The robot's cables enter its hollow lower arm through an elbow gland. The arm's casting has a much larger opening there, and this part bridges the difference.

The opening is about 45 mm across, in a flat milled pad about 84 mm in diameter. Four M5 threads, evenly spaced on a 63 mm circle, go through the 8 mm wall around it.

The gland has a PG 21 thread, 28.3 mm in diameter and 11 mm long, and a hexagon 33 mm across flats. Its lock nut is 5 mm thick and 34 mm across flats, and sits inside the arm. The gland carries a 21 mm conduit that flexes whenever the shoulder moves, and it must be possible to turn it to the right direction before it is locked.

Outside there is oil mist; the joint must hold IP54. Quantity: 400 a year.

A round opening and a round gland call for a plain disc. It is cut by laser from 4 mm S235 and powder coated.

The gland's thread sets the upper limit on thickness: 4 mm of plate and 5 mm of nut use 9 of its 11 mm. The same 4 mm keeps the plate stiff when the conduit tugs at the elbow.

The centre hole is 28.6 mm and has no thread, so the gland can be turned to any direction before its nut is tightened. Alone, this plain hole does not hold IP54: it is 0.3 mm wider than the gland's thread, and oil mist can creep in past it. So liquid sealant goes under the gland's hexagon too, which covers about 2 mm of plate round the hole at its flats. The gland is turned and its nut tightened before the sealant sets. The four M5 threads also open into the arm, so their screws go in with thread locker.

At 76 mm across, the disc stays inside the pad and overlaps the opening by about 15 mm all round, a broad face for liquid sealant. The four 5.5 mm holes sit in the middle of that band. Their screw heads clear the corners of the gland's hexagon by 8 mm.

The model, in CadQuery:

```python
"""Gland plate."""

import cadquery as cq

CLEAR = {2: 2.4, 3: 3.4, 4: 4.5, 5: 5.5, 6: 6.6, 8: 9, 10: 11}

# A bolt circle: m, count, d, start
WINDOW_BOLTS = (5, 4, 63, 25)
SHEET = 4

m, count, d, start = WINDOW_BOLTS

# Liquid sealant goes under the disc and under the gland's hexagon: the centre hole is plain
result = (
    cq.Workplane("XY")
    .circle(38)
    .circle(28.6 / 2)
    .polarArray(d / 2, start, 360, count)
    .circle(CLEAR[m] / 2)
    .extrude(SHEET)
)
```
